Eight anchors in the floor tray of an ocean buoy hold down its foam floats. The tray is 4 mm stainless plate; take its underside as z = 0.

An M10 stainless rod comes down each anchor's axis. At four of them it ends at z = 23, and an M10 screw comes up from below to z = 21.5 to hang an instrument. At the other four the rod runs right through and out below. That screw is tightened on a steel tube, 14 mm outside and 11 mm inside, which stands against the anchor's foot at z = 0. The instrument's plastic saddle lies against the tray's underside round the tube. One part must serve all eight.

Above the plate the foam leaves a slot 22 mm wide and 46 mm long round the axis. An 8 mm drain in the plate lies 18 mm to each side, along the slot. The rod pulls up with 100 N in water; the screw pulls down with up to 250 N in a rough lift. It sits in sea water and must stay in electrical contact with the tray, and so with the zinc anodes on the frame round it. We need 40 a year.

The anchor must take threads from both ends, let a rod through, and share the frame's zinc. A piece of 304 bar welded into the plate does all three, and it only has to be sawn, drilled and tapped.

It is 36 mm long, flush with the tray's underside, and welded from above, so that no bead holds the saddle off the tray. The screw's tube bears on the boss itself, so tightening the screw does not load the weld. The upper rod then has 13 mm of thread and the lower screw 21.5 mm, with 1.5 mm between their tips. The M10 thread runs right through for the long rods.

At 16 mm diameter there are 3 mm of steel outside the thread, 3 mm free on each side in the foam's slot, and about 6 mm of plate left to each drain. The load is small: 250 N over a weld line of 50 mm. I tap after welding, so that heat cannot pull the thread out of shape.

The part in FreeCAD (millimetres):

```python
"""Tie boss. Welded into the tray, it anchors a tie rod and bonds it to the frame's anodes. The fore ones take the fluorometer's screws from below"""

import FreeCAD as App
import Part
from FreeCAD import Vector

BOSS_D, BOSS_H = 16, 36                 # each tie rod's boss in the tray
TAP = 10                                # M10 thread, right through

boss = Part.makeCylinder(BOSS_D / 2, BOSS_H)
hole = Part.makeCylinder(TAP / 2, BOSS_H + 2, Vector(0, 0, -1))

result = boss.cut(hole)
Part.show(result)
```
